The moulded HDPE tank of a spraying drone needs a filling opening with a screw cap. Design the piece that joins the two. Heights are from the tank's outer face, which is flat here.

- Tank: wall 3 mm, with a 72 mm hole in a flat 100 mm wide.
- Cap: internal thread 76 mm × 3 mm pitch, from 5 mm below the face that holds the gasket to the end of the skirt. Its skirt reaches 19 mm below that face, and the skirt must not touch the tank side before the gasket is tight.
- Gasket: flat ring, 62 mm inside and 77 mm outside, 1.6 mm thick when pressed.
- At least 60 mm clear for filling and for rinsing the tank.
- Tight against crop chemicals at 0.05 bar and under slosh; it must never come loose when the cap is turned.
- 60 a year.

The joint must be tight and must not turn, so the neck is made of the tank's own HDPE and spin-welded to it. That calls for a round part, turned from rod; at 60 a year a mould would not pay.

A 71.9 mm spigot, as long as the wall is thick, centres it in the hole. An 82 mm flange lies on the tank and gives the weld its area. The bore is 64 mm, which leaves a 6 mm rim for the gasket.

The rim stands 22 mm up. With the gasket pressed, the cap's skirt then ends at 4.6 mm, which is 1.6 mm above the 3 mm flange, so the gasket seats first. The thread runs from 8 mm to the top. Under it a relief of 72 mm diameter lets the threading tool run out. About 10 mm of thread engages, more than three turns.

CAD program (build123d, mm):

```python
"""Tank neck."""

import math
from build123d import *

TANK_WALL = 3
NECK_D = 76
NECK_H = 22
NECK_HOLE = 72
NECK_BORE = 64
NECK_RELIEF = (3, 8)
NECK_SECTION = [(NECK_BORE / 2, -TANK_WALL), (NECK_HOLE / 2 - 0.05, -TANK_WALL), (NECK_HOLE / 2 - 0.05, 0), (41, 0), (41, 1.5), (39.5, NECK_RELIEF[0]),
                (36, NECK_RELIEF[0]), (36, NECK_RELIEF[1]), (NECK_D / 2, NECK_RELIEF[1]), (NECK_D / 2, NECK_H), (NECK_BORE / 2, NECK_H)]


def rounded(points):
    """A polygon whose corners (x, y, radius) are rounded; (x, y) stays sharp."""
    spots, runs = [Vector(p[0], p[1]) for p in points], []
    for k, point in enumerate(points):
        here, r = spots[k], point[2] if len(point) > 2 else 0
        a, b = (spots[k - 1] - here).normalized(), (spots[(k + 1) % len(spots)] - here).normalized()
        half = math.acos(max(-1, min(1, a.dot(b)))) / 2
        runs.append([here + a * (r / math.tan(half)), here + (a + b).normalized() * (r / math.sin(half) - r), here + b * (r / math.tan(half))] if r else [here])
    edges = []
    for run, after in zip(runs, runs[1:] + runs[:1]):
        if len(run) == 3:
            edges.append(Edge.make_three_point_arc(*run))
        if (after[0] - run[-1]).length > 1e-6:
            edges.append(Edge.make_line(run[-1], after[0]))
    face = Face(Wire(edges))
    return face if face.normal_at().Z > 0 else -face


def half_section(points):
    """(radius, z) points as a face to revolve about z."""
    return Plane.XZ * rounded(points)


section = NECK_SECTION

with BuildPart() as piece:
    revolve(half_section(section), Axis.Z)

result = piece.part
```
